Spilt sample and cleaning liquid must stay out of the gap where a thin steel tube leaves the aluminium head of a flow cuvette. Design the seal.

Take the head's top face as zero. The tube is 1.2 mm outside and stands upright, 15.8 mm clear of the face. Round it the head has a cup 3.2 mm across and 2 mm deep, with a 118° conical floor that runs down to a 1.3 mm guide hole. The tube's axis is 2.75 mm from the nearest side of the head, whose edge is broken by 0.2 mm. A hose covers the top 6 mm of the tube, and fingers need the next 7 mm or so.

The tube is fixed far below, in quartz. As the cuvette warms to 50 °C the head slides about 4 µm along it, and the seal must not load the tube. It meets water, detergent and 70% ethanol. We need 2,000 a year.

The head has to move on the tube while the gap stays shut, so the seal is a soft polyurethane, cast in place with the cuvette upright. It bonds to both and needs no mould: the cup is the mould. The 0.05 mm gap round the tube holds thickened resin back while it cures.

The plug fills the cup to its conical floor, 2.6 mm down at the tube, which gives a long bond on the steel. Above the face the resin forms a mound 0.8 mm high, so liquid runs off the joint. Its top is level for 0.7 mm round the tube, as poured resin settles, then curves down to a foot 2.2 mm from the axis. That foot covers the cup's rim by 0.6 mm and stays 0.35 mm inside the broken edge of the head. Fifteen millimetres of tube remain free for the hose and fingers.

The model, in FreeCAD:

```python
"""Inlet bead."""

import FreeCAD as App
import Part
from FreeCAD import Vector
from math import atan2, cos, radians, sin, tan

POINT_ANGLE = 118  # of the drill that makes the cup
POINT_SLOPE = tan(radians(90 - POINT_ANGLE / 2))
INLET_D = 1.2
CUP_D, CUP_DEPTH = 3.2, 2  # the head's cup, which holds the bead over the guide hole
BEAD_W, BEAD_H = 1.6, 0.8
BEAD_CROWN = 0.7  # poured resin ends level
tube_d = INLET_D

r, cup_r = tube_d / 2, CUP_D / 2
crown, foot = Vector(r + BEAD_CROWN, 0, BEAD_H), Vector(r + BEAD_W, 0, 0)
outline = Part.makePolygon([
    crown,
    Vector(r, 0, BEAD_H),
    Vector(r, 0, -CUP_DEPTH - (cup_r - r) * POINT_SLOPE),
    Vector(cup_r, 0, -CUP_DEPTH),
    Vector(cup_r, 0, 0),
    foot,
])

# The arc leaves the crown level and ends at the foot
half_angle = atan2(BEAD_H, BEAD_W - BEAD_CROWN)
arc_r = (foot - crown).Length / (2 * sin(half_angle))
middle = crown + Vector(arc_r * sin(half_angle), 0, arc_r * (cos(half_angle) - 1))
arc = Part.Arc(foot, middle, crown).toShape()

profile = Part.Face(Part.Wire(outline.Edges + [arc]))
resin = profile.revolve(Vector(0, 0, 0), Vector(0, 0, 1), 360)

result = resin
Part.show(result)
```
